Edge member under the deck on the control side of a transfer cart.
- Datum: middle of that side, at the deck's underside. The outer face is flush with the deck edge.
- It runs straight for 1,900 mm between two rounded corner pieces.
- A removable cover, flush with it, starts 93 mm below the deck. Its fixing tabs, and two upright angles at ±290 mm, meet this part's underside 90 mm below the deck.
- Behind it, support plates join at ±650 mm and lifting eyes at ±465 mm.
- When the 1,650 kg cart hangs on two of its four slings, one eye lifts this member with about 7 kN.
- It carries a 120 x 80 mm rating plate near its right end, seen from outside, on four 3 mm blind rivets at 108 x 68 mm.
- Indoors, with knocks from hand trucks; 60 a year.

This edge needs a flat outer face, a flat underside for the tabs and some bending strength. A 90 x 45 x 5 mm channel in S235 gives all three. It is sawn to 1,900 mm and set with its back outward.

Lifting is the worst case: 7 kN x 185 mm from eye to support plate makes 1.3 kN m, or about 57 MPa. The open inner side leaves the rivets' far ends free.

Four 3.1 mm holes take the rating plate, centred 811 mm from the middle. The plate is 80 mm high on a 90 mm face, so it sits almost central, 1 mm above mid-height. Drilling the holes before welding is easier than on the finished frame, and the channel needs no other machining.

The part in CadQuery (millimetres):

```python
"""Control band.

The origin is on the outer face at mid-length and mid-height, 45 mm below the deck's underside.
x points down, y inward and z to the right, seen from outside.
"""

import cadquery as cq

DECK = 2000
DECK_Z = 580
DECK_T = 10
CORNER_R = 50
UNDER = DECK_Z - DECK_T
STRAIGHT = DECK - 2 * CORNER_R
BAND_H, BAND_W, WALL = 90, 45, 5
BAND_Z = UNDER - BAND_H
RATING_Z = 526
RATING_SIDE = 811
RIVET_HOLE = 3.1
RIVET_PITCH = (108, 68)


def channel(height, width, wall, length):
    """A channel along z, its back on y = 0 and its toes toward +y."""
    outer = (
        cq.Workplane("XY")
        .rect(height, width, centered=(True, False))
        .extrude(length / 2, both=True)
    )
    inner = (
        cq.Workplane("XY", origin=(0, wall, 0))
        .rect(height - 2 * wall, width, centered=(True, False))
        .extrude(length / 2, both=True)
    )
    return outer.cut(inner)


rivet_holes = (
    cq.Workplane("XZ", origin=(BAND_Z + BAND_H / 2 - RATING_Z, 0, RATING_SIDE))
    .rarray(RIVET_PITCH[1], RIVET_PITCH[0], 2, 2)
    .circle(RIVET_HOLE / 2)
    .extrude(-WALL)
)

result = channel(BAND_H, BAND_W, WALL, STRAIGHT).cut(rivet_holes)
```
